The cover of a beach robot is folded from 2 mm 5052 aluminium sheet and leaves a gap at its front left corner, which this part closes against rain and sand. Taken from the corner where the gap starts at the top (inward, forward, down, in mm, on the inside of the sheet), the gap's other corners are (39, 249, 0), (19, 359, 80) and (0, 240, 80). From the last one a skirt must carry on forward for at least 80 mm, in the vertical plane through the gap's lower edge, down to 115, where the side skirt ends. A bracket with an M6 nut meets it 72 mm along and 96 down. The joint with the cover must look like one surface, and ten are made a year.

The four corners lie in one plane, because the gap's upper and lower edges are parallel. So the facet can be flat, and the skirt can be folded from the same blank by about 25 degrees. That saves a weld along the most visible edge.

I use the cover's own metal, 2 mm 5052. It can be TIG-welded edge to edge and ground flush, and both are painted together afterwards.

The gap runs to a sharp point at its top corner. A full point of thin sheet would burn away under the torch, so the facet stops 6 mm short of it with a blunt tip, and weld fills the rest.

The skirt strip is 35 mm high. Its front end is cut at a slant, 99 mm along at the fold and 83 mm at the lower edge. One 6.6 mm hole takes the bracket's M6 screw.

The part in CadQuery (millimetres):

```python
"""Front left facet, placed as on the robot: x to the left from its middle, y to the back, z up from the ground.
The gap's top corner, from which the brief measures, is at (293, -160, 468)."""

import math
import cadquery as cq

MID_Y = 72                                           # the middle of the cover's length
EAR_Z = 372
COVER_T, COVER_Z, COVER_X, SKIRT_Z, KNEE_Z = 2, 468, 293, 353, 388
SHOULDER_Y, BROW_X, BROW_Y, KNEE_Y, NOSE_Y, STRIP_Y = 232, 254, 481, 472, 591, 563
CORNER_ANGLE = math.degrees(math.atan2(COVER_X - BROW_X, BROW_Y - SHOULDER_Y))
STRIP_SCREW = 72

NOSE_X = COVER_X - (NOSE_Y - KNEE_Y) * math.tan(math.radians(CORNER_ANGLE))

shoulder, brow = cq.Vector(COVER_X, MID_Y - SHOULDER_Y, COVER_Z), cq.Vector(BROW_X, MID_Y - BROW_Y, COVER_Z)
knee, nose = cq.Vector(COVER_X, MID_Y - KNEE_Y, KNEE_Z), cq.Vector(NOSE_X, MID_Y - NOSE_Y, KNEE_Z)
along = (brow - shoulder).normalized()
down = (knee - shoulder - along * (knee - shoulder).dot(along)).normalized()
normal = along.cross(down)
tip = [shoulder + (corner - shoulder).normalized() * 6 for corner in (knee, brow)]

# Both planes start at the knee, with x along the fold and y down the sheet
facet_plane = cq.Plane(origin=knee, xDir=along, normal=normal)
strip_plane = cq.Plane(origin=knee, xDir=along, normal=cq.Vector(-along.y, along.x, 0))

turn = down.getAngle(cq.Vector(0, 0, -1))
back = COVER_T * math.tan(turn / 2)
strip_length = STRIP_Y - KNEE_Y

# The facet, cut back to where the bend starts
facet = (
    cq.Workplane(facet_plane)
    .polyline([facet_plane.toLocalCoords(p) for p in (*tip, brow, nose, knee)])
    .close()
    .extrude(COVER_T)
)
trim = (
    cq.Workplane(facet_plane)
    .moveTo(-30, -back)
    .rect(strip_length + 8 + 60, back + 1, centered=False)
    .extrude(COVER_T)
)

# The bend, with an inside radius of one sheet thickness
bend = (
    cq.Workplane(cq.Plane(origin=knee - down * back, xDir=along, normal=down))
    .moveTo(0, -COVER_T)
    .rect(strip_length + 8, COVER_T, centered=False)
    .revolve(math.degrees(turn), (1, COVER_T), (0, COVER_T))
)

# The corner strip with its screw hole
strip = (
    cq.Workplane(strip_plane)
    .polyline([
        (0, back),
        (strip_length + 8, back),
        (strip_length - 8, KNEE_Z - SKIRT_Z),
        (0, KNEE_Z - SKIRT_Z),
    ])
    .close()
    .moveTo(STRIP_SCREW, KNEE_Z - EAR_Z)
    .circle(6.6 / 2)
    .extrude(COVER_T)
)

result = facet.cut(trim).union(bend).union(strip)
```
